A hollow hub takes torque from a belt pulley and hands it to a long drive tube in a robot's forearm. z runs forward from the forearm's rear face.

- Pulley: 50 mm bore, z = 2 to 24, with a 5 x 5 x 18 key.
- Two ball bearings, 50 x 65 x 7, start at z = 32 and z = 73. They sit in an outer hub, whose bore narrows to 42 mm from z = 84 to 138.
- Another shaft runs through the middle: 38 mm up to z = 45, 26 mm beyond.
- Drive tube: 35.3 mm bore, starts at z = 143.5, internal involute spline of 35 teeth, module 1, over 38 mm.
- Peak torque 20 N m, at low speed; top speed 4,400 rpm, in a free swing. The shafts inside and outside may turn the other way, so nothing may touch.
- 400 a year.

Everything here is a matter of fitting between two other shafts. The bore is 40 mm to z = 50 and 28 mm beyond, which leaves 1 mm round the inner shaft. The shank is 40 mm outside, 1 mm clear of the outer hub.

A 54 mm collar from z = 39 to 73 sets the two bearings apart. Their seats and the pulley's are ground to 50.01 mm, a light press fit for the bearings. The key seat is centred under the pulley.

The tube's end faces a shoulder at z = 143. After it come 14 mm of run-out for the hob, 19 mm of teeth and a 5 mm coned nose that finds the tube. The weakest section is the run-out, 32.4 over 28 mm; at 20 N m its shear is only 7 MPa. Plain C45 is therefore enough, turned from bar.

The part in CadQuery (millimetres):

```python
"""A5 hub."""

import math
import cadquery as cq

BEARING_GRIP = 0.01
LEAD_IN = 0.6


def polar(radius, angle):
    return radius * math.cos(math.radians(angle)), radius * math.sin(math.radians(angle))


def spur(plane, module, teeth, backlash, tip=1, root=1.25):
    """The outline of a 20 degree involute gear with a tooth on +x."""
    pitch_r, pressure = module * teeth / 2, math.radians(20)
    base_r, tip_r, root_r = pitch_r * math.cos(pressure), pitch_r + tip * module, pitch_r - root * module

    def half(r):
        roll = math.acos(min(base_r / r, 1))
        return math.degrees((math.pi * module / 2 - backlash) / (2 * pitch_r) + math.tan(pressure) - pressure - math.tan(roll) + roll)

    foot_r = max(base_r, root_r)
    mid_r = 0.6 * foot_r + 0.4 * tip_r
    gear = plane.moveTo(*polar(root_r, -half(foot_r)))
    for k in range(teeth):
        a = k * 360 / teeth
        if k:
            gear = gear.lineTo(*polar(root_r, a - half(foot_r)))
        if foot_r > root_r:
            gear = gear.lineTo(*polar(foot_r, a - half(foot_r)))
        gear = (
            gear.threePointArc(polar(mid_r, a - half(mid_r)), polar(tip_r, a - half(tip_r)))
            .lineTo(*polar(tip_r, a + half(tip_r)))
            .threePointArc(polar(mid_r, a + half(mid_r)), polar(foot_r, a + half(foot_r)))
        )
        if foot_r > root_r:
            gear = gear.lineTo(*polar(root_r, a + half(foot_r)))
    return gear.close()


KEY_W, KEY_LENGTH, KEY_SINK, KEY_SEAT_W = 5, 18, 3, 4.98  # DIN 6885 A 5 x 5 x 18, in a P9 seat

TUBE = 41.275  # diameter
SPLINE_TEETH, SPLINE_LENGTH = 35, 19
SPLINE_MODULE = 1
SPLINE_BACKLASH = 0.03
HOB_RUN_OUT = 14
SPLINE_NOSE = 5
HUB_START, HUB_END = 2, 143  # shoulders, from the forearm's rear face

spline_z0 = HUB_END + HOB_RUN_OUT
spline_z1 = spline_z0 + SPLINE_LENGTH
nose_z = spline_z1 + SPLINE_NOSE

seat_r = (50 + BEARING_GRIP) / 2
root_r = SPLINE_MODULE * (SPLINE_TEETH - 2.6) / 2
tip_r = SPLINE_MODULE * (SPLINE_TEETH + 2) / 2

outer = [
    (seat_r - LEAD_IN, HUB_START), (seat_r, HUB_START + LEAD_IN), (seat_r, 39),
    (27 - LEAD_IN, 39), (27, 39 + LEAD_IN), (27, 73 - LEAD_IN), (27 - LEAD_IN, 73),
    (seat_r, 73), (seat_r, 81 - LEAD_IN), (seat_r - LEAD_IN, 81),
    (20, 81), (20, HUB_END - LEAD_IN), (20 - LEAD_IN, HUB_END),
    (root_r, HUB_END), (root_r, spline_z0),
    (tip_r - LEAD_IN, spline_z0), (tip_r, spline_z0 + LEAD_IN), (tip_r, spline_z1 - LEAD_IN), (tip_r - LEAD_IN, spline_z1),
    (root_r, spline_z1), (root_r, nose_z - 4), (root_r - 1.2, nose_z),
]
inner = [
    (20 + LEAD_IN, HUB_START), (20, HUB_START + LEAD_IN), (20, 50),
    (14 + LEAD_IN, 50), (14, 50 + LEAD_IN), (14, nose_z - LEAD_IN), (14 + LEAD_IN, nose_z),
]

hub = cq.Workplane("XZ").polyline(outer + inner[::-1]).close().revolve(360, (0, 0, 0), (0, 1, 0))

# spline teeth
spline_plane = cq.Workplane("XY", origin=(0, 0, spline_z0))
gear = spur(spline_plane, SPLINE_MODULE, SPLINE_TEETH, SPLINE_BACKLASH, 1.1).extrude(SPLINE_LENGTH)
gaps = spline_plane.circle(TUBE / 2).extrude(SPLINE_LENGTH).cut(gear)

# key seat in the front bearing's seat
key_seat = (
    cq.Workplane("YZ", origin=(50 / 2 - KEY_SINK, 0, 13))
    .slot2D(KEY_LENGTH - KEY_W + KEY_SEAT_W, KEY_SEAT_W, 90)
    .extrude(KEY_SINK + 1)
)

result = hub.cut(gaps).cut(key_seat)
```
